Along the top and bottom edges of two shallow drawer fronts in each dresser, 1,600 pieces a year, a raised border must frame the flat field and hide the raw edge of the plywood. The plywood panel is 502 × 128 mm and 18 mm thick, in an opening of 514 × 140 mm, and the case's face lies 14 mm ahead of the panel; matching pieces come up the two short edges. A swinging handle hinges 4 mm above the panel's middle and hangs 26 mm below its hinge, with fingers reaching in from underneath, and the border gets knocks from hands in a room that is dry in winter and damp in summer.

Maple takes knocks and matches the veneer. One section suits a moulder, so the strip is run in long lengths and mitred at both ends, 510 mm long at its outer edge.

A lip 4 mm thick reaches 18 mm back over the plywood's edge and leaves a 2 mm gap to the opening. In front, the broad flat is 14 mm high, level with the case's face. A rounded bead 6 mm wide stands 2 mm above it along the outer edge.

The width is 33 mm because of the handle. It leaves a field 70 mm high, with 13 mm between the hanging handle and the border. At 45 mm wide the gap would be less than 1 mm, and no finger would get under.

For the same reason the inner edge steps down to 9 mm and ends in a quarter round of 6 mm radius, which also gives the field a soft shadow line.

The part in CadQuery (millimetres):

```python
"""Shallow long moulding."""

import cadquery as cq

GAP = 2  # round fronts and doors
PANEL_T = 18  # maple-veneered plywood
LIP = 4  # solid maple over the plywood edges that show
CASE_X = 890  # outside of the ends
POST_W = 65
CENTRE_BAY = 586
OUTER_BAY = CASE_X - POST_W - CENTRE_BAY / 2 - PANEL_T
NARROW = 33
MOULDING_T, FLAT_T, BEAD_W, STEP_W, STEP_T, OVOLO_R = 16, 14, 6, 10, 9, 6

width = NARROW
length = OUTER_BAY - 2 * GAP
bead_z = MOULDING_T - BEAD_W / 2

strip = (
    cq.Workplane("YZ")
    .moveTo(0, bead_z)
    .lineTo(0, -PANEL_T)
    .lineTo(LIP, -PANEL_T)
    .lineTo(LIP, 0)
    .lineTo(width, 0)
    .lineTo(width, STEP_T - OVOLO_R)
    .tangentArcPoint((width - OVOLO_R, STEP_T), relative=False)
    .lineTo(width - STEP_W, STEP_T)
    .lineTo(width - STEP_W, FLAT_T)
    .lineTo(BEAD_W, FLAT_T)
    .threePointArc((BEAD_W / 2, MOULDING_T), (0, bead_z))
    .close()
    .extrude(length, both=True)
)

# A mitre of 45 at each end shortens the moulding toward +y; its length is measured at y = 0
mitres = (
    cq.Workplane("XY")
    .polyline([(-length / 2 - 1, -1), (length / 2 + 1, -1), (0, length / 2)])
    .close()
    .extrude(2 * PANEL_T, both=True)
)

result = strip.intersect(mitres)
```
